- This part joins the two tubes of a music stand's post and clamps the sliding one at any height.
- Datum: the top end of the fixed outer tube, 30 mm in diameter. The inner tube, 25 mm in diameter, slides and turns in it.
- The outer tube has two opposite 7.5 mm holes, 43 mm below the datum, to keep this part on. Its wall is 1.2 mm.
- The hand knob has an M8 stud, 28 mm long, with a 1.6 mm washer under it. A hand gives it 2 N m.
- Load: 150 N down the inner tube, without slip.
- At full height, two half shells on the inner tube, 27.2 mm outside, come up to the datum and must stop there.
- Both tubes are powder coated, and the coating must survive.
- Needed: 50,000 a year.

One piece must stay on the outer tube for good, yet open and close on the inner one. I mould it in ABS as a sleeve 65 mm tall with a 3 mm slit. A cross slot parts it into two bands that close separately.

The lower band has two barbs, 0.8 mm high, for the tube's holes, and lugs for an M6 screw that pinches it shut.

The upper band ends in six jaws that rest on the outer tube's end. They grip the inner tube and stop the shells. This band heels on the outer tube only below the knob and is relieved above, so the jaws take about half the screw's pull: 2π × 625 N × 0.2 = 785 N of grip, to be tested.

The M8 lugs are 26 mm long together, to suit the stud, with a hexagonal pocket for the nut. Apart from the jaws, beads and lugs, the walls are about 3 to 4 mm. The bore is cored from below under the jaws and from above between them.

The part in CadQuery (millimetres):

```python
"""Collar. z = 0 lies 30 mm below the datum, the outer tube's top end; z points up."""

from math import radians, tan
import cadquery as cq

OUTER_D = 30
INNER_D = 25
COLLAR_D = 38
COLLAR_UP = 39
COLLAR_DOWN = 26
BEAD_D, BEAD_H, MID_BEAD_Z = 40.5, 4, 4
SLIT, CROSS_SLIT, CROSS_SLIT_Z = 3, 2, 0.5
LUG_Y, LUG_ROOT, LUG_WEB, HEAD_POCKET = -23.5, -12, 11, 4.5
UPPER_LUG_D, UPPER_LUG_L, UPPER_LUG_Z = 19.5, 13, 20
LOWER_LUG_D, LOWER_LUG_L, LOWER_LUG_Z = 18.5, 12, -11
NUT_POCKET = {6: 5, 8: 6.5}
SLIDE_PLAY, SEAT_PLAY = 0.35, 0.15  # on the diameter, with room for the powder coat
JAWS, JAW_W, SLIT_JAW_W, JAW_Z = 6, 7, 13, 30  # the jaws rest on the outer tube's end and grip the inner tube
SEAT_TOP, RELIEF = 7, 0.9  # the upper band heels on the outer tube below its screw and is clear of it above, so the jaws take half the pull
BARB_D = 7
BARB_H = 0.8
BARB_Z = -13
LARGE_KNOB = dict(thread=8, flat=14.5, lobe=20.5, stem_d=14.5, stem=13, grip=15, dome=4.5, bolt=50, stud=28)
HEXAGON = {6: (10, 4, 5.2), 8: (13, 5.3, 6.8)}  # ISO 4017 and 4032: across flats, head, nut
CLEARANCE = {6: 6.6, 8: 9}
NUT_PLAY, NUT_GRIP, NUT_RIB_R = 0.2, 0.2, 0.8
WASHER = {6: (6.4, 12), 8: (8.4, 16)}  # ISO 7089: bore, outside
SCREW_D = 6
DRAFT = 1


def turned(profile):
    """A solid of revolution about z, from corners (r, z)."""
    return cq.Workplane("XZ").polyline(profile).close().revolve(360, (0, 0, 0), (0, 1, 0))


def jaw_zone():
    """The strips in which the collar's jaws stand; the slit halves the widest."""
    zone = cq.Workplane("XY").box(SLIT_JAW_W, BEAD_D / 2, 2 * COLLAR_UP).translate((0, -BEAD_D / 4, 0))
    strip = cq.Workplane("XY").box(BEAD_D / 2, JAW_W, 2 * COLLAR_UP).translate((BEAD_D / 4, 0, 0))
    for i in range(JAWS):
        zone = zone.union(strip.rotate((0, 0, 0), (0, 0, 1), i * 360 / JAWS - 90))
    return zone


def collar_bore():
    """The room for both tubes: cored from below under the jaws, and from above between them, down to the seat."""
    seat, relief, lean = (OUTER_D + SEAT_PLAY) / 2, (OUTER_D + RELIEF) / 2, tan(radians(DRAFT / 2))
    inner = (INNER_D + SLIDE_PLAY) / 2
    zone = jaw_zone()
    barbs = (  # square above, with a lead-in below
        cq.Workplane("YZ", origin=(0, 0, BARB_Z))
        .circle(BARB_D / 2)
        .extrude(COLLAR_D / 2, both=True)
        .cut(turned([(0, BARB_Z - BARB_D), (seat + 2 * BARB_H, BARB_Z - BARB_D), (seat - BARB_H, BARB_Z + 0.5), (seat - BARB_H, 0), (0, 0)]))
    )
    under = turned(
        [(0, -COLLAR_DOWN), (relief + (COLLAR_DOWN + JAW_Z) * lean, -COLLAR_DOWN), (relief, JAW_Z), (0, JAW_Z)]
    ).intersect(zone)
    tubes = turned(
        [(0, -COLLAR_DOWN), (seat, -COLLAR_DOWN), (seat, SEAT_TOP), (inner, SEAT_TOP), (inner, COLLAR_UP), (0, COLLAR_UP)]
    )
    return (
        turned([(0, SEAT_TOP), (relief, SEAT_TOP), (relief + (COLLAR_UP - SEAT_TOP) * lean, COLLAR_UP), (0, COLLAR_UP)])
        .cut(zone)
        .union(under)
        .union(tubes)
        .cut(barbs)
    )


def collar_slit():
    flare = -2 * LUG_Y * tan(radians(DRAFT / 2))
    return (
        cq.Workplane("XY", origin=(0, 0, -COLLAR_DOWN))
        .polyline([
            (-SLIT / 2 + flare / 2, 0),
            (-SLIT / 2 - flare / 2, 2 * LUG_Y),
            (SLIT / 2 + flare / 2, 2 * LUG_Y),
            (SLIT / 2 - flare / 2, 0),
        ])
        .close()
        .extrude(COLLAR_DOWN + COLLAR_UP)
    )


def cross_slit():
    depth = COLLAR_D / 2 + 2
    flare = 2 * depth * tan(radians(DRAFT / 2))
    return (
        cq.Workplane("YZ", origin=(0, -COLLAR_D / 2, CROSS_SLIT_Z))
        .slot2D(COLLAR_D, CROSS_SLIT)
        .workplane(offset=depth)
        .slot2D(COLLAR_D + flare, CROSS_SLIT + flare)
        .loft()
        .mirror("YZ", union=True)
    )


def nut_pocket(length, z, thread):
    """The hexagon for a nut, open towards -x, with its crush ribs."""
    flats = HEXAGON[thread][0] + NUT_PLAY / 2
    flare = 2 * length * tan(radians(DRAFT / 2))
    floor = cq.Plane(origin=(NUT_POCKET[thread] - length, LUG_Y, z), xDir=(0, 1, 0), normal=(-1, 0, 0))
    ribs = (
        cq.Workplane(floor)
        .polarArray(HEXAGON[thread][0] / 2 - NUT_GRIP + NUT_RIB_R, 180, 360, 3)
        .circle(NUT_RIB_R)
        .extrude(length, taper=DRAFT / 2)
    )
    return (
        cq.Workplane(floor)
        .polygon(6, flats, circumscribed=True)
        .workplane(offset=length)
        .polygon(6, flats + flare, circumscribed=True)
        .loft()
        .cut(ribs)
    )


body, bead, low, high = COLLAR_D / 2, BEAD_D / 2, -COLLAR_DOWN, COLLAR_UP
beads = [corner for z in (low, MID_BEAD_Z, high - BEAD_H) for corner in ((body, z), (bead, z + 0.3), (bead, z + BEAD_H - 0.3), (body, z + BEAD_H))]
lugs = ((UPPER_LUG_D, UPPER_LUG_L, UPPER_LUG_Z, LARGE_KNOB["thread"]), (LOWER_LUG_D, LOWER_LUG_L, LOWER_LUG_Z, SCREW_D))

collar = turned([(0, low), *beads, (0, high)]).edges(cq.selectors.RadiusNthSelector(-1)).fillet(1.1)
for diameter, length, z, _ in lugs:
    barrel = cq.Workplane("YZ", origin=(0, LUG_Y, z)).circle(diameter / 2).extrude(length, both=True, taper=DRAFT)
    web = (
        cq.Workplane("YZ", origin=(0, (LUG_Y + LUG_ROOT) / 2, z))
        .rect(LUG_ROOT - LUG_Y, LUG_WEB)
        .extrude(length, both=True, taper=DRAFT)
    )
    collar = collar.union(barrel.union(web))

collar = collar.cut(collar_bore()).cut(collar_slit())
collar = collar.cut(cross_slit())  # the cross slit lets each band close alone

for _, length, z, thread in lugs:
    clearance = (
        cq.Workplane("YZ", origin=(0, LUG_Y, z))
        .circle(CLEARANCE[thread] / 2)
        .extrude(length, both=True, taper=-DRAFT)
    )
    collar = collar.cut(clearance)
    collar = collar.cut(nut_pocket(length, z, thread))  # the nut is pressed in over three crush ribs

head_pocket = (  # for the screw's head and washer
    cq.Workplane("YZ", origin=(LOWER_LUG_L - HEAD_POCKET, LUG_Y, LOWER_LUG_Z))
    .circle((WASHER[SCREW_D][1] + 0.6) / 2)
    .extrude(LOWER_LUG_L, taper=-DRAFT)
)
collar = collar.cut(head_pocket)

result = collar
```
